Please design the fixed mast rail of a pallet stacker; one stands on each side, 600 a year. Measure from its foot and from its flat outer face.

Two rollers, 77.3 mm in diameter, run up and down inside it. Their 26 mm treads lie 18 to 44 mm from the outer face. The lower centre travels from 46 to 966 mm above the foot, the upper from 332 to 1,252 mm. Each presses forward or back with 14 kN. An adjustable thrust screw beside each roller bears sideways, nominally 14.3 mm from the outer face.

The moving mast begins 47 mm from the outer face, and its head comes down to 1,317 mm. A plate backs the rail's front up to 1,195 mm. On the outer face, an M6 screw that retains the lift cylinder enters 1,252.5 mm up and 13.4 mm behind the track's centre, on either hand. The truck works indoors.

The rollers need two parallel tracks and a web for the thrust screws, which is a channel. Mast channel in S355 has that shape already, so I saw it to length and leave the tracks unmachined and free of paint.

The track is 78 mm wide and gives the rollers 0.7 mm of play. On a 38.65 mm radius and 26 mm of tread, 14 kN presses with about 710 MPa.

The walls are 14 mm. The load acts 17 mm from the web; spread over some 60 mm of flange it bends the root with 14,000 × 17 / 1,960 = about 120 MPa. The flanges are 44 mm wide and stay 3 mm clear of the moving mast.

At 1,280 mm the rail runs 28 mm past the highest roller centre and ends 37 mm below the mast's head. I tap the M6 hole twice, 13.4 mm each side of the centre. Turned round, the same rail then fits the other side.

CAD program (CadQuery, mm):

```python
"""Outer rail."""

import cadquery as cq

BOTH = (-1, 1)
CLEARANCE = 30
RAIL_TRACK = 78
RAIL_W = 44
RAIL_WALL = 14
RAIL_DEPTH = RAIL_TRACK + 2 * RAIL_WALL
MAST_FRONT = 373
OUTER_TOP = 1360
TRACK_Y = MAST_FRONT + RAIL_DEPTH / 2
RAM_Y = 410
BARREL_Z = (208, 1340)
COLLAR_T = 15
KEEPER_Y = 29.4
KEEPER_Z = BARREL_Z[1] - COLLAR_T / 2
LEG_H = 50
LEG_TOP = CLEARANCE + LEG_H
RAIL_TAPS = [(s * (RAM_Y + KEEPER_Y - TRACK_Y), KEEPER_Z - LEG_TOP) for s in BOTH]


def rail_section():
    """Mast channel: its back on X = 0, flanges toward +X."""
    return (
        cq.Workplane("XY")
        .polyline([
            (0, -RAIL_DEPTH / 2),
            (RAIL_W, -RAIL_DEPTH / 2),
            (RAIL_W, -RAIL_TRACK / 2),
            (RAIL_WALL, -RAIL_TRACK / 2),
            (RAIL_WALL, RAIL_TRACK / 2),
            (RAIL_W, RAIL_TRACK / 2),
            (RAIL_W, RAIL_DEPTH / 2),
            (0, RAIL_DEPTH / 2),
        ])
        .close()
    )


taps = cq.Workplane("YZ").pushPoints(RAIL_TAPS).circle(6 / 2).extrude(RAIL_WALL)

result = rail_section().extrude(OUTER_TOP - LEG_TOP).cut(taps)
```
